- Closes the rear of a bench instrument and carries its mains and gas connections.
- Datum: x from the centre plane, z from the bench.
- Side walls: inner faces at x ±313.8. M3 screws come through them 11 mm ahead of the rear face, at z 70 and 420.
- M3 nuts in front of it: base flange at x ±70 and ±210, z 23; roof lip at x 70 and 210, z 440.
- Room: z 12 to 451.
- Mains inlet at (180, 50), body 28 x 32 mm, M3 screws 40 mm apart. Snap-in switch at (225, 50), cut-out 13 x 19.2 mm. M12 gas unions at (-60, 60) and (-90, 60). M4 earth stud at (135, 50).
- Service access: x -296 to -12, from z 298 to the top. Its cover has M3 screws at x -303 and -5, z 313 and 435.
- Pulling the mains plug: 50 N.
- Number a year: 200.

A panel that carries a mains inlet should not burn and must take an earth, so it is steel sheet, 1.21 mm thick, laser-cut and folded. Powder coat protects it, masked where the earth needs bare metal.

The sheet is 627.4 mm wide, 0.1 mm short of each side wall, and runs from z 14 to 450. Both sides fold forward into 20 mm flanges. These stiffen the upright edges and hold press-in nuts for the side screws.

The plug's 50 N would bow a wide flat sheet held only at its sides. The base screws stop that: the nearest is 30 mm to the side of the inlet and 27 mm below it. Base and roof holes are 4.2 mm, so six screws in two other parts still line up.

The service access is a notch open at the top, which leaves no thin strip above it. Nuts for its cover and for the inlet are pressed in, because nobody can hold a loose nut behind. Long free edges are broken by 0.3 mm for the hands.

CAD program (build123d, mm):

```python
"""Back panel."""

import math
from build123d import *

UP = (0, 0, 1)
AFT = (0, 1, 0)
BOTH = (-1, 1)
SKIN = 1.21
BEND_R = 1.6
CLEAR = {3: 3.4, 4: 4.5, 6: 6.6}
CLINCH_HOLE = {3: 4.2, 4: 5.4}
EDGE_BREAK, FREE_EDGE = 0.3, 25  # the casing's cut edges are broken where they are longer than this
HALF = 315
BACK = 265
HEIGHT = 500
FOOT_H = 12
ROOF_CUT = 50
INNER = HALF - SKIN - 0.1
BACK_SCREWS = [(254, 70), (254, 420)]
TRAY_FLANGE_SCREWS, ROOF_LIP_SCREWS = [(x, 23) for x in (-210, -70, 70, 210)], [(x, 440) for x in (70, 210)]
INLET, MAINS_SWITCH, GAS_INLET, EXHAUST = (180, 50), (225, 50), (-60, 60), (-90, 60)  # x, z on the back
INLET_SCREWS = 40  # flange of an IEC C14 inlet
BACK_STUD = (135, 50)
HATCH_X, HATCH_Z, HATCH_LAP = (-296, -12), (298, HEIGHT - ROOF_CUT), 14


def at(point, way=UP, x=None):
    """A place whose z points along way."""
    return Plane(origin=point, x_dir=x, z_dir=way).location


def across(y):
    """An upright plane at y with x and z as its axes; it faces the front."""
    return Plane.XZ.offset(-y)


def rectangle(x0, x1, y0, y1, r=0):
    return [(x0, y0, r), (x1, y0, r), (x1, y1, r), (x0, y1, r)]


def prism(plane, corners, height, mode=Mode.ADD, draft=0):
    """Extrudes an outline along the plane's normal; a corner's third number is its radius."""
    with BuildSketch(plane) as sketch:
        with BuildLine():
            Polyline(*[c[:2] for c in corners], close=True)
        make_face()
        for x, y, r in (c for c in corners if len(c) > 2 and c[2]):
            fillet(sketch.vertices().sort_by_distance((x, y, 0))[0], r)
    extrude(sketch.sketch, height, dir=plane.z_dir, taper=draft, mode=mode)


def pins(points, way, d, length, mode=Mode.ADD):
    with Locations(*[at(p, way) for p in points]):
        Cylinder(d / 2, length, align=(Align.CENTER, Align.CENTER, Align.MIN), mode=mode)


def holes(points, way, d, depth):
    """Holes into the face that looks along way."""
    pins(points, -Vector(way), d, depth, Mode.SUBTRACT)


def facing(points, y):
    return [(x, y, z) for x, z in points]


def beside(points, x):
    return [(x, y, z) for y, z in points]


def wall(corners, outward, t):
    """A flat of a sheet piece, by the corners of its outer face."""
    plane = Plane(origin=corners[0], z_dir=outward)
    prism(plane, [tuple(plane.to_local_coords(Vector(c)))[:2] for c in corners], -t)


def bend(a, b, outward, onward, t, angle=90):
    """The bend that leaves a flat at its edge a to b, toward onward, and turns away from outward."""
    a, b, n = Vector(a), Vector(b), Vector(outward)
    with BuildSketch(Plane(a, n, (b - a).cross(n))) as edge:
        Rectangle(t, (b - a).length, align=(Align.MAX, Align.MAX))
    revolve(edge.sketch, Axis(a - n * (BEND_R + t), n.cross(Vector(onward))), angle)


def setback(t, angle=90):
    """From the outside corner of a bend to its start."""
    return (BEND_R + t) * math.tan(math.radians(angle / 2))


def break_edges(sheet, t, size):
    """Breaks the free cut edges of a sheet piece on both faces; bend reliefs and the holes of clinch nuts stay as cut."""
    if size:
        rims = [f for f in sheet.faces() if f.area < t * f.outer_wire().length / 2 and any(abs(e.length - t) < 0.001 for e in f.edges())]
        chamfer([e for rim in rims for e in rim.edges().filter_by(GeomType.LINE) if e.length > FREE_EDGE], size)


INLET_HOLES = [(INLET[0] + s * INLET_SCREWS / 2, INLET[1]) for s in BOTH]
HATCH_HOLES = [(x + s * HATCH_LAP / 2, z - i * 15) for s, x in zip(BOTH, HATCH_X) for i, z in zip(BOTH, HATCH_Z)]
edge_break = EDGE_BREAK

t, r, z = SKIN, setback(SKIN), (FOOT_H + 2, HATCH_Z[1])
with BuildPart() as panel:
    wall(facing([c[:2] for c in rectangle(r - INNER, INNER - r, *z)], BACK), AFT, t)
    for s in BOTH:
        side = (s, 0, 0)
        bend((s * (INNER - r), BACK, z[0]), (s * (INNER - r), BACK, z[1]), AFT, side, t)
        wall(beside([c[:2] for c in rectangle(BACK - 20, BACK - r, *z)], s * INNER), side, t)
        holes(beside(BACK_SCREWS, s * INNER), side, CLINCH_HOLE[3], t)
    x, z = INLET  # cut-out of an IEC C14 inlet
    prism(across(BACK), rectangle(x - 14.5, x + 14.5, z - 16.5, z + 16.5, 2), t, Mode.SUBTRACT)
    holes(facing(INLET_HOLES, BACK), AFT, CLINCH_HOLE[3], t)
    x, z = MAINS_SWITCH
    prism(across(BACK), rectangle(x - 6.5, x + 6.5, z - 9.6, z + 9.6), t, Mode.SUBTRACT)
    holes(facing([GAS_INLET, EXHAUST], BACK), AFT, 12.3, t)
    holes(facing([BACK_STUD], BACK), AFT, 4, t)
    holes(facing(TRAY_FLANGE_SCREWS + ROOF_LIP_SCREWS, BACK), AFT, CLEAR[3] + 0.8, t)
    prism(across(BACK), rectangle(*HATCH_X, HATCH_Z[0], HEIGHT, 5), t, Mode.SUBTRACT)
    holes(facing(HATCH_HOLES, BACK), AFT, CLINCH_HOLE[3], t)
    break_edges(panel, t, edge_break)

result = panel.part
```
